This is the driven left part of an 82 mm camera ball that tilts 45° up and 125° down; from the ball's centre, x is the line of sight and y points left along the tilt axis. The tilt motor's turning face is at y = 17, 28 mm across, with four M2 threads on a 16 mm circle and leads through its middle; beyond y = 19.2 a fixed cap completes the sphere, open inside to radius 32 near its rim, with two 2 mm stop ribs at radius 23 to 29.5, from y = 19.7 outward, 93.5° above and below the line of sight. At the seam, y = 0, the other half offers spigots 5.2 mm across and 1.2 high with M2.5 screws, at radius 33 and ±45° and ±115°, and a lens ring with a 28.5 mm neck from x = 34.9 to 37.3 is held between the halves; the camera reaches y = 10, the ball weighs 0.15 kg, and drizzle and 15 g landings must not harm it.

The whole ball hangs on this half: 0.15 kg x 147 m/s² = 22 N in a landing. It is sintered in PA12 with its seam up, and painted black.

The shell is 1.6 mm thick and ends in a closed wall at y = 18.5, which leaves a 0.7 mm gap to the fixed cap. Behind the gap stands a ring, 62.4 mm across and 3.5 high, so drips and dust have no straight way to the motor.

The motor's face sits in a 28.5 mm recess on a seat 2.5 mm thick. A 7 mm hole in the middle passes the leads.

A square peg of 3.5 mm at radius 26 stands 40° above the line of sight, so that it points straight ahead halfway between the tilt limits. It meets either rib about 2° past the range.

At the seam, four bosses have recesses for the spigots and melted-in M2.5 inserts. The flat front wall is 1.9 mm thick round a 29 mm mouth, and drops into the lens ring's groove.

The model, in FreeCAD:

```python
"""Left ball half. The tilt motor drives this half by its closed side wall."""

import math
import FreeCAD as App
import Part
from FreeCAD import Vector

CLEAR = {2: 2.4, 2.5: 2.9, 3: 3.4, 4: 4.5}  # clearance holes
INSERT_L = 4
PLAY = 0.5  # on the diameter of whatever fits a sintered piece
WALL = 1.6
STOP_PEG = 3.5
SMALL_MOTOR = (28, 16, 16, 2, 4, 6, 10)
BALL_D = 82
BALL_SCREW_R = 33
BALL_SCREW_ANGLES = (45, -45, 115, -115)
BALL_WALL = 18.5
BALL_LIP = (60, 62.4)
BALL_LIP_H = 3.5
TILT_FACE = 33
TILT_SEAT = 2.5
TILT_RANGE = (-45, 125)
TILT_STOP_R = (23, 29.5)
BALL_FACE, BALL_MOUTH = (35.4, 37.3), 29

ALONG_X = Vector(1, 0, 0)
ALONG_Y = Vector(0, 1, 0)


def polar(radius, angle):
    return radius * math.cos(math.radians(angle)), radius * math.sin(math.radians(angle))


def bolt_circle(d):
    return [polar(d / 2, 45 + 90 * k) for k in range(4)]


def rods(d, y0, y1, at=((0, 0),)):
    """Cylinders along y from y0 to y1, at points (x, z)."""
    return [Part.makeCylinder(d / 2, y1 - y0, Vector(x, y0, z), ALONG_Y) for x, z in at]


BALL_SCREWS = [polar(BALL_SCREW_R, angle) for angle in BALL_SCREW_ANGLES]


def ball_body(inside=False):
    """Half of the ball with its flat face, or of the room in it."""
    ball = Part.makeSphere(BALL_D / 2 - WALL * inside, Vector(0, 0, 0), ALONG_X)
    return ball.common(Part.makeBox(
        BALL_D + BALL_FACE[not inside], BALL_WALL - WALL * inside, 2 * BALL_D,
        Vector(-BALL_D, 0, -BALL_D)))


def ball_bosses(y0, y1):
    """Bosses for the ball's screws, each tied to the wall."""
    r = 7.6 / 2
    inner, outer = BALL_SCREW_R, BALL_SCREW_R + 10
    start, end = Vector(inner, y0, -r), Vector(inner, y0, r)
    arc = Part.Arc(start, Vector(inner - r, y0, 0), end).toShape()
    sides = Part.makePolygon([end, Vector(outer, y0, r), Vector(outer, y0, -r), start])
    boss = Part.Face(Part.Wire([arc] + sides.Edges)).extrude(Vector(0, y1 - y0, 0))
    return [boss.rotated(Vector(0, 0, 0), ALONG_Y, angle) for angle in BALL_SCREW_ANGLES]


diameter, height, circle, thread, bore, *_ = SMALL_MOTOR
face = TILT_FACE - height

room = ball_body(True).cut(
    ball_bosses(-1, 9) + rods(diameter + 2 * WALL, face - TILT_SEAT, BALL_WALL))
half = ball_body().cut(room)

lip_top = BALL_WALL + BALL_LIP_H
lip = rods(BALL_LIP[1], BALL_WALL, lip_top)[0].cut(rods(BALL_LIP[0], BALL_WALL, lip_top)[0])
peg = Part.makeBox(
    STOP_PEG, BALL_LIP_H, STOP_PEG,
    Vector(sum(TILT_STOP_R) / 2 - STOP_PEG / 2, BALL_WALL, -STOP_PEG / 2))
peg = peg.rotated(Vector(0, 0, 0), ALONG_Y, -sum(TILT_RANGE) / 2)
half = half.fuse([lip, peg]).removeSplitter()

bores = rods(diameter + PLAY, face, BALL_WALL)  # pilot for the rotor
bores += rods(bore + 3, 0, face)
bores += rods(CLEAR[thread], 0, face, bolt_circle(circle))
bores.append(Part.makeCylinder(
    BALL_MOUTH / 2, BALL_D - BALL_FACE[0] + 1, Vector(BALL_FACE[0] - 1, 0, 0), ALONG_X))
bores += rods(5.2 + PLAY, 0, 1.5, BALL_SCREWS)
bores += rods(3.5, 0, 1.5 + INSERT_L + 1.5, BALL_SCREWS)
for tool in bores:
    half = half.cut(tool)

result = half.removeSplitter()
Part.show(result)
```
